When somebody pushes a robot's thumb shut, its pulling rope goes slack and can jump off the drum. Please design a guard against that. It must also take the drum's upward thrust of about 35 N to the thumb's bracket.

All heights are from the drum's underside, on its axis. The drum has a 22 mm flange, whose top slopes from 1.7 mm at the barrel to 1 mm near the rim, then a barrel on which the 1.2 mm rope reaches 7.6 mm radius, then a lip of 15.2 mm diameter with its top at 6.8 mm. A 3.96 mm shaft runs through. The bracket's lug lies above at 9.3 mm, and its wall stands at x 7.8 from 2.6 mm up, with a 2.1 mm round where the two meet. These heights hold while the drum is pushed up; it then has 0.2 mm of play beneath it. Guard and bracket swivel together while the drum turns beneath.

The rope leaves the barrel at y -7 toward +x. A set screw in the drum's side, at 4 mm height, must stay within reach from the -y side. The space is greased and indoors. 100 a year.

A cup turned over the drum closes the gap through which a slack rope would escape. Its inside radius is 7.7 mm, 0.1 mm more than rope and lip, and its edge ends about 0.3 mm above the flange's slope, far less than the 1.2 mm rope needs to slip out.

The cup's wall is cut away in front of y 3.6 wherever x is above -1.8. The rope leaves there, and the set screw can be reached.

The thrust goes from the drum's lip into the lid, through a 5.6 mm hub, and into the lug. Lid and hub together are 2.5 mm high and fill that space; the drum's 0.2 mm of play leaves room for the hard coat on their faces. A flat at x 7.7 lies 0.1 mm from the bracket's wall, and 0.06 mm from the round at the lid's top edge, and makes the cup swivel with the thumb.

It is milled from 7075 with 0.8 mm walls, since the window and flat rule out plain turning. Hard anodising protects the lid, on which the drum rubs. The 4.05 mm bore allows for that coat.

The model, in OpenSCAD:

```openscad
// Drum keeper.

$fn = 96;

ANODISED = 0.05;  // room for the hard coat in the bore
SHAFT = 4;
THUMB_FACE = 4.9;
THUMB_COLLAR = 1.3;
BEND_WHEEL = -2.9;
DRUM_FOOT = BEND_WHEEL + THUMB_FACE + THUMB_COLLAR;
DRUM_FLANGE = 1.7;
DRUM_HEIGHT = 6.8;
// a cup over the drum keeps a slack rope on the barrel
KEEPER_R = 8.5;
KEEPER_WALL = 0.8;
KEEPER_HUB_D = 5.6;
KEEPER_GAP = 0.05;
KEEPER_WINDOW = [-1.8, 3.6];  // it is open for the rope and the set screw beyond this x and in front of this y
UPPER_LUG = [12.6, 16.7];
FAR = 200;
eps = 0.05;

CARRIER_SLOT = 7.5;
DRUM_TOP = UPPER_LUG[0] - DRUM_FOOT;
// lid and hub take the drum's thrust to the bracket's lug
KEEPER_EDGE = DRUM_FLANGE + KEEPER_GAP;
KEEPER_LID = DRUM_HEIGHT;
KEEPER_BORE = SHAFT + ANODISED;
KEEPER_SINK = KEEPER_BORE + 0.6;
KEEPER_FLAT = CARRIER_SLOT + 0.2;  // it lies against the bracket's wall, and so swivels with the thumb

module body() {
    translate([0, 0, KEEPER_EDGE])
        cylinder(r = KEEPER_R, h = KEEPER_LID + KEEPER_WALL - KEEPER_EDGE);
    translate([0, 0, KEEPER_LID])
        cylinder(d = KEEPER_HUB_D, h = DRUM_TOP - KEEPER_LID);
}

// The room for the drum, and the window in the cup's wall.
module inside() {
    translate([0, 0, KEEPER_LID - FAR]) {
        cylinder(r = KEEPER_R - KEEPER_WALL, h = FAR);
        translate([KEEPER_WINDOW[0], KEEPER_WINDOW[1] - FAR, 0])
            cube(FAR);
    }
}

// The reamed bore, countersunk at the top of the hub.
module bore() {
    lip = (KEEPER_SINK - KEEPER_BORE) / 2;
    translate([0, 0, KEEPER_LID - eps])
        cylinder(d = KEEPER_BORE, h = DRUM_TOP - KEEPER_LID + 2 * eps);
    translate([0, 0, DRUM_TOP - lip])
        cylinder(r1 = KEEPER_BORE / 2, r2 = KEEPER_SINK / 2 + eps, h = lip + eps);
}

difference() {
    body();
    inside();
    translate([KEEPER_FLAT, -FAR / 2, -FAR / 2])
        cube(FAR);
    bore();
}
```
